- Carries the running rail of a crash sled over the gaps between the track's cross ties.
- Datum: track centre line x = 0, foundation z = 0.
- Above it lies the rail's seat, a bar 100 wide and 6,000 long, centred on x = 750, with its underside at z = 307.
- The ties are upright plates, 20 thick, at 100, 1,500 and 2,900 in every 3,000 of track. Their seats can be cut to suit.
- A hook on the sled sweeps past, out to x = 690 and down to z = 296.
- Design load: about 170 kN, up or down, on the rail near x = 662, anywhere along the track.
- Indoors, in a dry pit. Ties and seat can be welded to; the rail is bolted to the seat and levelled last, over a gap of 8 mm that is filled with resin.
- 32 a year, each for 6,000 of track.

The beam must clear the hook, so the load acts 93 mm inboard of its middle and twists it as well as bending it. That calls for a closed section: box tube, 120 by 200 by 8, in S355.

Over the widest gap of 1,400, taken as simply supported, 170 kN gives 60 kN m and about 245 MPa. The real beam runs on over several ties and sees less.

Centred on x = 755, its inner face lies at 695, which leaves 5 mm to the passing hook. The 200 of height reaches down to z = 107, clear of the foundation.

The tube is sawn to 6,000, the seat's length, and needs no other work. It has no holes: the rail is bolted to the seat, and the ties are cut to the tube. Its straightness matters both ways: tube is commonly sold with a bow of up to 0.15%, which is 9 mm in 6,000. Sideways that is more than the 5 mm to the hook, and in height more than the 8 mm in which the rail is levelled after welding. So each tube is clamped straight, and down onto the floor of the ties' seats, before it is welded, with its inner face nowhere further in than x = 693.

The model, in CadQuery:

```python
"""Rail beam. The middle of its section is on the y axis here, and at x = 755, z = 207 on the track."""

import cadquery as cq

BEAM_L = 6000
RAIL_BEAM = dict(w=120, h=200, wall=8, r=16)


def stock(size):
    """The section of a tube."""
    w, h, wall, r = size["w"], size["h"], size["wall"], size["r"]
    inside = cq.Sketch().rect(w - 2 * wall, h - 2 * wall).vertices().fillet(r - wall).reset()
    return cq.Sketch().rect(w, h).vertices().fillet(r).reset().face(inside, mode="s")


def lying(size, start, end):
    """A length of stock along y."""
    return cq.Workplane("XZ", origin=(0, start, 0)).placeSketch(stock(size)).extrude(start - end)


def make_rail_beam():
    return lying(RAIL_BEAM, 0, BEAM_L)


result = make_rail_beam()
```
